- Carries battery and electronics above the floor of a sealed floating hull, and lifts out for service.
- Datum: hull centre, on top of four M4 posts at (±75, ±59).
- Battery: 620 g, 72 along X, 140 along Y, its end edges rounded to 4, at the centre; it mustn't slide endways. Four M3 pillars for its clamp stand at (±40, ±45).
- Two circuit boards centred at X ±75, each on M3 standoffs 42 x 88 apart.
- Four motor drivers, 32 x 16, taped down at (±143, ±9.5); they give off heat.
- Below: cable glands at (±115, ±30), each with screws within 15.3 of its centre, all to be reached from above; a 24 mm nut at the centre.
- Hull walls: 98 from the centre line, 139 square to the 45 degree corners.
- One per robot, ten robots a year.

Everything here stands on one level, so a flat sheet will do if its long edges are stiffened. I take 2 mm 5052, laser cut and bent twice; aluminium also spreads the drivers' heat.

The two lips are 12 high and 200 long. Their inner faces lie 142 apart, so they stop the battery's ends with 1 mm of play each as well as stiffening the sheet. The battery's edges, rounded to 4, clear the bends, whose inner radius is 2.5. The ends taper at 45 degrees to follow the hull.

Holes of 32 over the glands let a socket reach the gland, and a hex key its screws, with the tray in place. A 48 x 96 window lies over the central nut and still leaves the battery a rim to rest on, 12 mm at its sides and 18 mm at its rounded ends. Two more windows open under the boards. Board standoffs clinch into 4.2 holes. The post holes are 5 for M4, which takes up the posts' scatter.

The part in CadQuery (millimetres):

```python
"""Tray. Its lips stiffen it and stop the battery's ends."""

import cadquery as cq

QUARTERS = [(-1, -1), (-1, 1), (1, -1), (1, 1)]
CLEAR = {2: 2.4, 3: 3.4, 4: 4.5, 5: 5.5, 6: 6.6}  # clearance holes, ISO 273 medium
CLINCH_HOLE = 4.2  # for M3 nuts and standoffs
STEM_X = 115
STEM_Y = 30
POST_X = 75
POST_Y = 59
POST_HOLE = 5
TRAY_T, TRAY_X, TRAY_Y, TRAY_TIP, TRAY_R = 2, 168, 68.5, 10, 6
LIP_L, LIP_H, LIP_R, GLAND_ACCESS = 200, 12, 2.5, 32  # each gland and the screws round it are reached through the tray
BATTERY_WINDOW, BOARD_WINDOW = (48, 96), (28, 68)
PILLAR_X = 40
PILLAR_Y = 45
BOARD_X = 75
BOARD_HOLES = (42, 88)


def corners(x, y):
    return [(sx * x, sy * y) for sx, sy in QUARTERS]


BOARD_SPOTS = corners(BOARD_HOLES[0] / 2, BOARD_HOLES[1] / 2)
STANDOFF_HOLES = [(s * BOARD_X + x, y) for s in (-1, 1) for x, y in BOARD_SPOTS]


def tray_flat():
    """The tray between its two lips."""
    knee = TRAY_X + TRAY_TIP - TRAY_Y
    flat = (
        cq.Workplane("XY")
        .polyline([(TRAY_X, -TRAY_TIP), (TRAY_X, TRAY_TIP), (knee, TRAY_Y), (-knee, TRAY_Y), (-TRAY_X, TRAY_TIP), (-TRAY_X, -TRAY_TIP), (-knee, -TRAY_Y), (knee, -TRAY_Y)])
        .close()
        .extrude(TRAY_T)
        .edges("|Z")
        .fillet(TRAY_R)
    )
    for spots, window in (
        ([(0, 0)], BATTERY_WINDOW),  # over the central nut
        ([(-BOARD_X, 0), (BOARD_X, 0)], BOARD_WINDOW),
    ):
        flat = flat.cut(cq.Workplane("XY").pushPoints(spots).rect(*window).extrude(TRAY_T).edges("|Z").fillet(TRAY_R))
    for holes, diameter in ((corners(POST_X, POST_Y), POST_HOLE), (corners(PILLAR_X, PILLAR_Y), CLEAR[3]), (STANDOFF_HOLES, CLINCH_HOLE), (corners(STEM_X, STEM_Y), GLAND_ACCESS)):
        flat = flat.cut(cq.Workplane("XY").pushPoints(holes).circle(diameter / 2).extrude(TRAY_T))
    return flat


outer = LIP_R + TRAY_T
lip = (
    cq.Workplane("YZ")
    .moveTo(TRAY_Y, 0)
    .lineTo(TRAY_Y, TRAY_T)
    .radiusArc((TRAY_Y + LIP_R, outer), -LIP_R)
    .lineTo(TRAY_Y + LIP_R, LIP_H)
    .lineTo(TRAY_Y + outer, LIP_H)
    .lineTo(TRAY_Y + outer, outer)
    .radiusArc((TRAY_Y, 0), outer)
    .close()
    .extrude(LIP_L / 2, both=True)
)

result = tray_flat().union(lip).union(lip.mirror("XZ"))
```
